The back-up battery on our cargo drone needs a place above the data radio. Datum: the middle of four M3 standoffs, which are 30 mm high and stand at x = ±39, y = ±30.

The battery measures 35 x 92 x 31 mm, weighs 210 g, and lies with its length along y, its middle at x = -3. A hook-and-loop pad under it lets it come off by hand; the crew also wants to be able to strap it down. The radio below is 58 x 88 mm and 22 mm high. To the rear, a lid begins at x = -75.

Allow 10 g in a hard landing, 21 N. It sits in the open, in rain. One a drone, 20 a year.

A flat sheet on the four standoffs is enough, and laser cutting makes it complete at 20 a year. Under 21 N at mid-span, 78 mm between the standoffs, 2 mm of 6061 bends with 0.4 N m and sees about 6 MPa. The stress would allow less, but thinner sheet would flex under a hand that pulls the battery off its pad.

The shelf is 92 x 108 mm. It supports the battery's full 92 mm length with 8 mm to spare at each end, and leaves 7 mm from the standoff holes' centres to the side edges. Corners have a 10 mm radius, since hands reach past them. The radio keeps 8 mm of air below.

Four slots, 30 x 3 mm, lie along the battery's sides at x = ±24, so that two straps can pass down, under the sheet and up again. The nearer slots are 2 mm from the battery. The standoff holes are 3.4 mm.

The part in build123d (millimetres):

```python
"""Battery shelf."""

from collections import namedtuple
from functools import cache
from build123d import *

PLATE_T = 4
SHELF_L = 92
SHELF_W = 108
SHELF_T = 2
SHELF_POST = (39, 30)
CORE = {3: 2.5, 4: 3.3, 5: 4.2, 6: 5, 8: 6.8, 12: 10.2}
CLEAR = {3: 3.4, 4: 4.5, 5: 5.5, 6: 6.6, 8: 9}
DOWN = (0, 0, -1)
BOTH = (-1, 1)


def corners(x, y):
    return [(sx * x, sy * y) for sx in BOTH for sy in BOTH]


Bore = namedtuple("Bore", "at along d depth thread sink reamed", defaults=(0, 0, False))


def drill(bores):
    """Takes the holes out of the part that is being built."""
    tools = []
    for b in bores:
        mouth = Plane(b.at, z_dir=b.along)
        tools.append(Solid.make_cylinder(b.d / 2, b.thread or b.depth, mouth))
        if b.thread and b.depth > b.thread:
            tools.append(Solid.make_cylinder(CORE[b.d] / 2, b.depth, mouth))
        if b.sink:
            tools.append(Solid.make_cone(b.sink / 2, b.d / 2, (b.sink - b.d) / 2, mouth))
    add(tools, mode=Mode.SUBTRACT)


def through_plate(points, d, t=PLATE_T, tap=False):
    return [Bore((x, y, t), DOWN, d, t, t * tap) for x, y in points]


SHELF_BORES = through_plate(corners(*SHELF_POST), CLEAR[3], SHELF_T)


@cache
def make_battery_shelf():
    with BuildPart() as shelf:
        with BuildSketch():
            RectangleRounded(SHELF_L, SHELF_W, 10)
            with Locations(*corners(24, 28)):  # slots for straps
                SlotOverall(30, 3, rotation=90, mode=Mode.SUBTRACT)
        extrude(amount=SHELF_T)
        drill(SHELF_BORES)
    return shelf.part


result = make_battery_shelf()
```
